- Eight of these hold down the edge of a drum's thin ABS lid, with nothing showing on top. That makes 3,200 a year.
- Datum: centre of the top end of a steel tube post, 8 mm outside and 5 mm bore, standing on the drum's floor.
- An M4 screw comes up through the post and ends 6.2 mm above it.
- The lid's underside is 10.8 mm above the post on the screw's axis and falls outward at 2.2°.
- The drum's wall stands 13 mm outward of the axis.
- A hand may pull up on the lid's edge, 20 mm outward of the axis, with 50 N.
- The lid comes off for service, so the screw must go in and out many times.

Since the lid is ABS, an ABS block can be solvent-cemented under it and leaves no mark above. It is sawn from flame-retardant bar, with the top cut at the lid's 2.2° slope so the glue line stays thin.

The block is 20 mm outward by 30 mm along the rim, which leaves 3 mm to the wall on the axis. The 50 N pull peels the joint with 50 × 20 = 1,000 N mm. Over a 20 × 30 mm face that is about 0.6 MPa, low for cemented ABS.

Plastic threads would wear out, so a 5.6 mm hole takes a headed brass M4 insert, set with heat. The block is 10 mm high, and the insert's 0.8 mm head fills the rest of the gap. The screw therefore clamps brass against the steel post, and its tension never pulls on the glue.

CAD program (OpenSCAD, mm):

```openscad
// Rim block. Glued under the lid, whose fall its top follows; x points outward.
// The origin is the centre of its underside, 0.8 mm above the post's top end.

$fn = 96;
eps = 0.01;

COVER_R = 303;
COVER_T = 3;
RIM_Z = 143;
STEP_FOOT_R = 172;
STEP_FOOT_Z = 148;
COVER_FALL = atan2(STEP_FOOT_Z - RIM_Z, COVER_R - STEP_FOOT_R);
RIM_SCREW_R = 283;
RIM_POST_H = 64;
RIM_BLOCK = [20, 30];
INSERT_HOLE = 5.6;
INSERT_HEAD = [7.2, 0.8];
FLOOR_T = 4;
FLOOR_Z = 62;
DECK = FLOOR_Z + FLOOR_T;
RIM_BLOCK_Z = DECK + RIM_POST_H + INSERT_HEAD[1];
RIM_BLOCK_H = RIM_Z + (COVER_R - RIM_SCREW_R) * tan(COVER_FALL) - COVER_T / cos(COVER_FALL) - RIM_BLOCK_Z;

module block() {
    x = RIM_BLOCK[0] / 2;
    rise = x * tan(COVER_FALL);

    difference() {
        rotate([90, 0, 0])
            linear_extrude(RIM_BLOCK[1], center = true)
                polygon([
                    [-x, 0],
                    [x, 0],
                    [x, RIM_BLOCK_H - rise],
                    [-x, RIM_BLOCK_H + rise]
                ]);
        translate([0, 0, -eps])
            cylinder(d = INSERT_HOLE, h = RIM_BLOCK_H + rise + 2 * eps);
    }
}

block();
```
